Insulates the lower half of a small motor's stator and holds its coils and terminals. Datum: centre of the iron stack's lower face, z up into the stack.

- Stack: 6.3 long, bore 6.3; core 8.1 across; four teeth 2.2 wide on the x and y axes; shoes from radius 6.5; slot openings 1.4 wide, turned 5° anticlockwise from the diagonals, seen from above; corners 0.25. A matching part lines the upper half.
- Wire: 0.13 mm, 74 turns a tooth, wound in place. Crossovers pass between coils below the stack.
- Magnet ring: bore 15.4, turning round the part down to z -1.6.
- Circuit board: top at z -4.1. It must be kept at that distance.
- Two terminal pins, 0.5 across with 0.8 × 0.3 heads, at (0, 6.6) and (-6.6, 0), from z -0.6 to -5.6.
- Tube through the middle: 6.2.
- Coils reach 90 °C, and the pins are soldered. V-0.
- 600,000 a year.

Thin walls that must insulate and flow into narrow slots point to nylon, so this is PA6 V0, moulded over the pin heads. Soldering has to be quick, as PA6 softens.

A 0.6 mm plate covers the stack's face. From it 0.6 mm liners run 3.1 mm up each slot, with 0.05 mm of play to the iron, and stop just short of mid-stack. Openings 1.2 mm wide follow the turned slots and let the wire in.

Outer cheeks hold the end turns, 1.7 mm high. At 7.3 mm radius they clear the magnet by 0.4 mm. They are 1.45 mm thick, enough to bury the pins for 1.7 mm, heads included, with the plate's 0.6 mm left between pin and iron.

A central collar, 8.2 mm across, reaches down to the board and sets its distance. The crossovers run round it. Collar and bore are drafted by 0.5°.

The part in FreeCAD (millimetres):

```python
"""Lower bobbin."""

import FreeCAD as App
import Part
from FreeCAD import Vector
from math import radians, tan

SIDE = 40
DRAFT = 0.5
SLOPE = tan(radians(DRAFT))
BOSS_H = 2.6
TUBE_D = 6.2
GLUE = 0.1
TEETH, SHEETS, SHEET_T, STACK_Z = 4, 18, 0.35, 7.5
STACK_L = SHEETS * SHEET_T
CORE_D = 8.1
TOOTH_W = 2.2
SHOE_R = 6.5
SHEET_FILLET = 0.25
SHOE_ANGLE = 5  # the shoes are turned forward, so that the Hall sensor switches early
LINER_T, BOBBIN_PLAY, PLATE_T, CHEEK_R, THROAT_W, BOBBIN_COLLAR_D = 0.6, 0.05, 0.6, 7.3, 1.2, 8.2
LINER_L, LINING = STACK_L / 2 - BOBBIN_PLAY, BOBBIN_PLAY + LINER_T
COIL_R = CORE_D / 2 + LINING
COIL_REACH = SHOE_R - LINING
COIL_T = 1.7
CHEEK_H = PLATE_T + COIL_T
PIN_D = 0.5
PIN_L = 5
PIN_R = 6.6
PIN_CHAMFER = 0.1
PIN_HEAD_D, PIN_HEAD_H = 0.8, 0.3
PIN_Z = STACK_Z - PLATE_T - PIN_L
PIN_SPOTS = [(0, PIN_R), (-PIN_R, 0)]  # end and start of the winding
BOARD_T = 0.8


def drafted(diameter, length):
    return Part.makeCone(diameter / 2, diameter / 2 - length * SLOPE, length)


def slots(inset, length):
    """The four winding slots, so far in from the iron."""
    bar = TOOTH_W + 2 * inset
    shape = Part.makeCylinder(SHOE_R - inset, length)
    shape = shape.cut(Part.makeCylinder(CORE_D / 2 + inset, length))
    shape = shape.cut(Part.makeBox(SIDE, bar, length, Vector(-SIDE / 2, -bar / 2, 0)))
    shape = shape.cut(Part.makeBox(bar, SIDE, length, Vector(-bar / 2, -SIDE / 2, 0)))
    if inset < SHEET_FILLET:
        upright = [e for e in shape.Edges if abs(e.tangentAt(e.FirstParameter).z) > 0.9]
        shape = shape.makeFillet(SHEET_FILLET, upright)
    return shape


def bobbin(collar_h, hand):
    """It lies on the stack at z = 0. Its liners cover core, teeth and shoes in every slot; collar and cheeks hold the end turns."""
    liners = slots(BOBBIN_PLAY, LINER_L).translated(Vector(0, 0, -LINER_L))
    coil_space = Part.makeCylinder(COIL_REACH, COIL_T, Vector(0, 0, PLATE_T))
    windings = slots(LINING, 2 * STACK_L).translated(Vector(0, 0, -STACK_L))
    throat = Part.makeBox(
        CHEEK_R, THROAT_W, 2 * STACK_L, Vector(COIL_R + LINER_T, -THROAT_W / 2, -STACK_L)
    )
    collar = drafted(BOBBIN_COLLAR_D, collar_h - PLATE_T).translated(Vector(0, 0, PLATE_T))
    bore_r = (TUBE_D + GLUE) / 2
    bore = Part.makeCone(bore_r, bore_r + collar_h * SLOPE, collar_h)

    body = Part.makeCylinder(CHEEK_R, CHEEK_H).fuse(liners)
    body = body.cut(coil_space).cut(windings)
    for i in range(TEETH):
        angle = 45 + hand * SHOE_ANGLE + i * 360 / TEETH
        body = body.cut(throat.rotated(Vector(0, 0, 0), Vector(0, 0, 1), angle))
    return body.fuse(collar).cut(bore).removeSplitter()


def make_terminal_pin():
    head = Part.makeCylinder(PIN_HEAD_D / 2, PIN_HEAD_H, Vector(0, 0, PIN_L - PIN_HEAD_H))
    shank = Part.makeCylinder(PIN_D / 2, PIN_L)
    tip = [e for e in shank.Edges if e.CenterOfMass.z < PIN_CHAMFER]
    return shank.makeChamfer(PIN_CHAMFER, tip).fuse(head)


result = bobbin(STACK_Z - BOSS_H - BOARD_T, -1).rotated(Vector(0, 0, 0), Vector(1, 0, 0), 180)
for x, y in PIN_SPOTS:
    result = result.cut(make_terminal_pin().translated(Vector(x, y, PIN_Z - STACK_Z)))

Part.show(result)
```
